A meter lead is screwed to this terminal outside a plastic block, and a winding's end is soldered to it inside. Distances run inward from the block's front face.

- Outside: an M4 screw and nut with 9.2 mm flanges, clear of the face, clamp an M4 ring lug at 1.2 N m.
- The slot is 1.2 x 10.2 mm at the face and widens by 0.5° a side. The terminal enters from behind.
- Beside the slot is a 1.2 mm rib. Over half the slot's width it ends at 5 mm, with its edge toward the slot rounded to 0.9 mm, and the space behind is open.
- Taped copper lies behind the slot at 8.4 mm.
- The winding's end is seven 0.6 mm strands carrying 5 A.
- The block is glass-filled PBT. After soldering, epoxy fills the slot.
- A 50 N pull or push in the terminal's plane must not reach the solder.
- 60,000 a year, two per unit.

To keep a pull off the solder, the terminal needs a shoulder behind the rib, and one bend provides both shoulder and solder eye. Half of the root, 4.6 mm wide, turns through 90° and bears on the rib's end at 5 mm. Its 2.2 mm eye takes the 1.8 mm bundle.

The other half runs on as a leg to 7.4 mm, which steadies the tab in its slot and stops 1 mm short of the tape. A 0.8 mm round relief separates the halves at the bend.

Four barbs stand 0.22 mm proud and bite about 0.1 mm into the slot's ends. They hold the tab until the epoxy has set. A 50 N push on their 0.4 mm² would press at about 125 MPa, roughly all that the block's plastic bears, so the epoxy takes it: over 100 mm² of the tab's faces, that is 0.5 MPa.

The tab is 1 mm brass: it stamps in a progressive die, conducts 5 A through 4.6 mm² at its bend and takes tin for soldering. The outer end is a 10 mm round pad with a 4.5 mm hole, 8 mm from the face, so the flanges clear it by 3.4 mm.

CAD program (CadQuery, mm):

```python
"""Terminal tab. Flat on z = 0 about its hole. Half of its root runs on as a leg; the other half is bent into a solder eye, which bears a pull on the block's rib."""

import cadquery as cq

rib_depth = 5
tab_w = 10
tab_t = 1
tab_hole = 4.5
hole_out = 8
leg_depth, lug_w, lug_hole, lug_reach, bend_r, tab_corner = 7.4, 4.6, 2.2, 3.1, 1, 0.5
barb_depths, barb_l, barb_h = (2.4, 3.6), 1, 0.22  # they bite 0.1 into each end of the drafted slot
relief_w, lug_y = tab_w - 2 * lug_w, (tab_w - lug_w) / 2
bend_x, leg_x = hole_out + rib_depth - bend_r, hole_out + leg_depth
barbs = [[(hole_out + depth - back, tab_w / 2 + rise) for back, rise in ((0, 0), (0, barb_h), (barb_l, 0))] for depth in barb_depths]

tab = (
    cq.Workplane("XY")
    .moveTo(0, tab_w / 2)
    .lineTo(bend_x, tab_w / 2)
    .lineTo(bend_x, relief_w / 2)
    .threePointArc((bend_x - relief_w / 2, 0), (bend_x, -relief_w / 2))
    .lineTo(leg_x, -relief_w / 2)
    .lineTo(leg_x, -tab_w / 2)
    .lineTo(0, -tab_w / 2)
    .threePointArc((-tab_w / 2, 0), (0, tab_w / 2))
    .close()
    .extrude(tab_t)
    .edges("|Z and >X")
    .fillet(tab_corner)
    .faces(">Z")
    .workplane(origin=(0, 0, 0))
    .hole(tab_hole)
)
for barb in barbs:
    spur = cq.Workplane("XY").polyline(barb).close().extrude(tab_t)
    tab = tab.union(spur).union(spur.mirror("XZ"))

bend = (
    cq.Workplane("YZ", origin=(bend_x, 0, 0))
    .moveTo(lug_y, tab_t / 2)
    .rect(lug_w, tab_t)
    .revolve(90, (0, tab_t + bend_r, 0), (-1, tab_t + bend_r, 0))
)

lug_z = tab_t + bend_r + lug_reach
eye = (
    cq.Workplane("YZ", origin=(bend_x + bend_r, 0, 0))
    .moveTo(lug_y - lug_w / 2, tab_t + bend_r)
    .lineTo(lug_y - lug_w / 2, lug_z)
    .threePointArc((lug_y, lug_z + lug_w / 2), (lug_y + lug_w / 2, lug_z))
    .lineTo(lug_y + lug_w / 2, tab_t + bend_r)
    .close()
    .moveTo(lug_y, lug_z)
    .circle(lug_hole / 2)
    .extrude(tab_t)
)

result = tab.union(bend).union(eye)
```
